Sound reaches a toy's microphone through a 1.5 mm port in its shell, and must not leak in from the speaker in the same housing. The microphone stands on a board and measures 3.76 x 4.72 x 1.25 mm; its 0.75 mm sound hole is in the lid, 1.2 mm off centre along the longer side. The port is on the microphone's centre, in a flat face 8 mm across that ends 2.4 mm above the board. What is wanted is the seal between the two, fitted by hand before the board is screwed in. With two to a toy, that makes 60,000 a year.

The seal has to close on the lid and on the shell at once, so it is soft silicone, a little too tall for its gap. It is 2.7 mm high in 2.4 mm: the screws squeeze it by 0.3 mm, which is 11% beside the microphone and 21% over its lid.

A pocket 0.1 mm smaller than the microphone each way grips it, so the boot stays on while the board is turned over. The outside is a round of 8.5 mm, which covers the shell's 8 mm face and leaves at least 1.3 mm of rubber at the pocket's corners.

Port and sound hole don't line up, so the passage is a slot, 4 x 1.5 mm, which covers both. It is centred, so the boot works either way round and can't be fitted wrongly. The mould parts at the foot, where one core forms pocket and slot.

CAD program (build123d, mm):

```python
"""Microphone boot. It grips the microphone, and seals on its lid round the sound hole."""

from build123d import *

PLAY = 0.2
MIC = (3.76, 4.72, 1.25)
MIC_PORT = 1.5
BOOT_D = 8.5
BOOT_H = 2.7
BOOT_SLOT = 4
UP = (Align.CENTER, Align.CENTER, Align.MIN)

with BuildPart() as boot:
    Cylinder(BOOT_D / 2, BOOT_H, align=UP)
    Box(MIC[0] - PLAY / 2, MIC[1] - PLAY / 2, MIC[2], align=UP, mode=Mode.SUBTRACT)
    with BuildSketch():
        SlotOverall(BOOT_SLOT, MIC_PORT, rotation=90)
    extrude(amount=BOOT_H, mode=Mode.SUBTRACT)

result = boot.part
```
